This part joins a servo to a planetary reducer, in line and horizontal, inside a robot's housing. Measure from the reducer's rear face, along the common axis.
- Reducer: spigot 70 mm, 4 mm long; four M8 threads on a 90 mm circle.
- Its clamp hub, 52 mm across, turns between 6 and 24 mm. The hub's screw lies at 15 mm, 17 mm to the right of the axis as seen from the motor, and is tightened from above.
- Servo: 130 mm square flange, pilot 110 mm by 6 mm long with an O-ring; four M8 screws on a 145 mm circle; shaft 22 by 55 mm, with a 25 mm shoulder for the first 8 mm. The shaft must pass right through the hub.
- A board carrier sits on top, on two M5 screws 80 mm apart, 15 mm from the datum.
- Loads: 20 N m of torque and a 10.8 kg motor overhanging.
- Dust must stay out of the coupling. 200 per year.

The length comes first. At 36 mm the shaft's shoulder ends 28 mm from the reducer, 4 mm clear of the clamp hub, and the shaft still reaches 19 mm past the reducer's face. The hub is gripped over its full width.

6061 is stiff enough for 20 N m and an 11 kg motor, and it mills quickly from both ends. The outline follows the motor's 130 mm square, with corners trimmed to a 166 mm circle.

A 70 mm bore centres on the reducer's spigot and clears the 52 mm hub by 9 mm all round. A 110 mm recess, 7 mm deep, takes the motor's pilot and O-ring. The four screws into the reducer are sunk to a 17 mm web. Their 15 mm counterbores end at 52.5 mm radius, inside the pilot's 55 mm, so the motor covers and seals them.

The key reaches the hub's screw through a side hole, which is threaded M12 for a plug. Two M5 threads beside it hold the carrier.

CAD program (build123d, mm):

```python
"""Motor adapter. The reducer bears on z = 0, the motor on z = 36. In the robot, y points up."""

from math import acos, cos, radians, sin, tan
from build123d import *

PITCH = {3: 0.5, 4: 0.7, 5: 0.8, 6: 1.0, 8: 1.25, 10: 1.5, 12: 1.75}
TAP_DRILL = {4: 3.3, 5: 4.2, 6: 5.0, 8: 6.8, 10: 8.5, 12: 10.2}
CLEARANCE = {3: 3.2, 4: 4.5, 5: 5.5, 6: 6.6, 8: 9.0, 10: 11.0, 12: 13.5}  # ISO 273
COUNTERBORE = {6: (11, 6.5), 8: (15, 8.5), 10: (18, 10.5)}  # for ISO 4762
LEAD = 0.5  # lead-in chamfer
REDUCER_REAR = -162
REDUCER_SPIGOT = 70
REDUCER_REAR_CIRCLE = 90
MOTOR_SQUARE = 130
MOTOR_CORNER = 166
MOTOR_PILOT = 110
MOTOR_CIRCLE = 145
ADAPTER, ADAPTER_RECESS, ADAPTER_WEB, ADAPTER_THREAD, ACCESS = 36, 7, 17, (8, 21), (12, 14)
CLAMP_Y = REDUCER_REAR - 15
CLAMP_SCREW = (17, 6)
CARRIER_THREAD = (5, 10)
CARRIER_PITCH = 80


def polar(radius, angle, about=(0, 0)):
    return (about[0] + radius * cos(radians(angle)), about[1] + radius * sin(radians(angle)))


def circle_of(diameter, count, start=0):
    return [polar(diameter / 2, start + k * 360 / count) for k in range(count)]


def outline(corners):
    """A face from corners (x, y) or (x, y, radius)."""
    runs = []
    for before, corner, after in zip(corners[-1:] + corners[:-1], corners, corners[1:] + corners[:1]):
        at = Vector(corner[:2])
        if len(corner) == 2:
            runs.append([at])
            continue
        a, b = (Vector(before[:2]) - at).normalized(), (Vector(after[:2]) - at).normalized()
        half = acos(a.dot(b)) / 2
        leg, sag = corner[2] / tan(half), corner[2] / sin(half) - corner[2]
        runs.append([at + a * leg, at + (a + b).normalized() * sag, at + b * leg])
    edges = [Edge.make_three_point_arc(*run) for run in runs if len(run) == 3]
    edges += [Edge.make_line(a[-1], b[0]) for a, b in zip(runs, runs[1:] + runs[:1]) if (a[-1] - b[0]).length > 1e-6]
    face = Face(Wire(edges))
    return face if face.normal_at().Z > 0 else -face


def turned(profile):
    """A solid of revolution about z from corners (radius, z)."""
    with BuildPart() as body:
        revolve(Plane.XZ * outline(profile), Axis.Z)
    return body.part


def drill_depth(size, depth):
    return depth + 2.5 * PITCH[size]


def tapped(size, depth):
    core, floor = TAP_DRILL[size] / 2, -drill_depth(size, depth)
    return turned([(0, 0), (size / 2, 0), (size / 2, -depth), (core, -depth), (core, floor), (0, floor)])


def bored(diameter, depth, lead=LEAD, far_lead=0):
    r = diameter / 2
    mouth = [(r + lead, 0), (r, -lead)] if lead else [(r, 0)]
    end = [(r, far_lead - depth), (r + far_lead, -depth)] if far_lead else [(r, -depth)]
    return turned([(0, 0), *mouth, *end, (0, -depth)])


def plain(diameter, depth):
    return bored(diameter, depth, 0)


def counterbored(size, depth, sunk=None):
    wide, r, sunk = COUNTERBORE[size][0] / 2, CLEARANCE[size] / 2, sunk or COUNTERBORE[size][1]
    return turned([(0, 0), (wide, 0), (wide, -sunk), (r, -sunk), (r, -depth), (0, -depth)])


def cut(hole, points, face=Plane.XY):
    """Sinks a hole into a face at each point."""
    add([Location(face) * Pos(*point) * hole for point in points], mode=Mode.SUBTRACT)


def motor_square():
    with BuildSketch() as square:
        Rectangle(MOTOR_SQUARE, MOTOR_SQUARE)
        Circle(MOTOR_CORNER / 2, mode=Mode.INTERSECT)
    return square.face()


ADAPTER_SIDE = Plane((0, MOTOR_SQUARE / 2, 0), x_dir=(-1, 0, 0), z_dir=(0, 1, 0))
ACCESS_HOLE = (-CLAMP_SCREW[0], REDUCER_REAR - CLAMP_Y)
CARRIER_HOLES = [(way * CARRIER_PITCH / 2, ACCESS_HOLE[1]) for way in (-1, 1)]

top = Plane.XY.offset(ADAPTER)
with BuildPart() as adapter:
    extrude(motor_square(), ADAPTER)
    cut(bored(REDUCER_SPIGOT, ADAPTER, 0, LEAD), [(0, 0)], top)
    cut(bored(MOTOR_PILOT, ADAPTER_RECESS, 2 * LEAD), [(0, 0)], top)
    cut(counterbored(8, ADAPTER, ADAPTER - ADAPTER_WEB), circle_of(REDUCER_REAR_CIRCLE, 4, 45), top)
    cut(tapped(*ADAPTER_THREAD), circle_of(MOTOR_CIRCLE, 4, 45), top)
    # plugged way to the clamp hub's screw
    cut(plain(TAP_DRILL[ACCESS[0]], MOTOR_SQUARE / 2), [ACCESS_HOLE], ADAPTER_SIDE)
    cut(plain(*ACCESS), [ACCESS_HOLE], ADAPTER_SIDE)
    cut(tapped(*CARRIER_THREAD), CARRIER_HOLES, ADAPTER_SIDE)

result = adapter.part
```
